At each end of a servo motor's rotor we need a ring that holds the core in place and takes correction weights. Two a motor makes 16,000 a year.

The seat on the shaft is ground to 25.04 mm, and the ring must grip it without any other fastening. A key 4 mm wide lies in the shaft, its top 14.0 mm from the axis, and the ring has to pass over it. The front ring fills the 4.0 mm between a shaft collar and an end plate, and turns inside a fixed bore of 47 mm.

Weights are brass slugs, 5 mm across and up to 4 mm long, bonded in. Each ring must be able to correct at least 30 g mm in any direction. Speed is 6,000 rpm.

Eleven holes and a notch in a 4 mm ring would take a lot of drilling. Pressed from steel powder, they come with the shape, and only the bore needs sizing.

The ring is 45 mm across, which leaves 1 mm all round inside the fixed bore. The holes are 5.1 mm, on a radius of 18.3 mm, every 30 degrees. A full slug weighs 0.67 g and gives 12.2 g mm. The worst direction is toward the notch, which has no hole. There the two holes at 30 degrees and the two at 60 still add up to 33 g mm.

The bore is 25.0 mm, so the press fit stretches it by 0.04 / 25 = 0.16 %, and more at the notch. Sintered steel is brittle, so the notch is 6 mm wide with R1.5 corners, well clear of the key. The missing hole also leaves full metal behind it. A chamfer to 25.8 mm leads the ring onto its seat.

CAD program (OpenSCAD, mm):

```openscad
// Balancing ring.

$fn = 96;

CORE_BORE = 25;
NOTCH_DEPTH = 1.8;
// two rings hold the core between them and take the weights
BALANCE_D = 45;
BALANCE_L = 4;
BALANCE_SINK = 25.8;
// wide and round, since the press fit stretches the sintered steel most there
BALANCE_NOTCH_W = 6;
BALANCE_NOTCH_R = 1.5;
// no hole behind the notch; 33 g mm or more in each plane
WEIGHT_PITCH = 30;
WEIGHT_HOLE = 5.1;
WEIGHT_R = 18.3;

eps = 0.01;

module keyed_bore(bore, notch, corner) {
    circle(d = bore);
    offset(r = corner) offset(delta = -corner)
        translate([0, -notch / 2])
            square([CORE_BORE / 2 + NOTCH_DEPTH, notch]);
}

// 90 degree countersink in the bottom face
module bore_sink() {
    depth = (BALANCE_SINK - CORE_BORE) / 2;
    translate([0, 0, -eps])
        cylinder(h = depth + eps, r1 = BALANCE_SINK / 2 + eps, r2 = CORE_BORE / 2);
}

module ring() {
    difference() {
        cylinder(h = BALANCE_L, d = BALANCE_D);
        bore_sink();
        translate([0, 0, -eps])
            linear_extrude(BALANCE_L + 2 * eps)
                keyed_bore(CORE_BORE, BALANCE_NOTCH_W, BALANCE_NOTCH_R);
        for (angle = [WEIGHT_PITCH : WEIGHT_PITCH : 360 - WEIGHT_PITCH])
            rotate([0, 0, angle])
                translate([WEIGHT_R, 0, -eps])
                    cylinder(h = BALANCE_L + 2 * eps, d = WEIGHT_HOLE);
    }
}

ring();
```
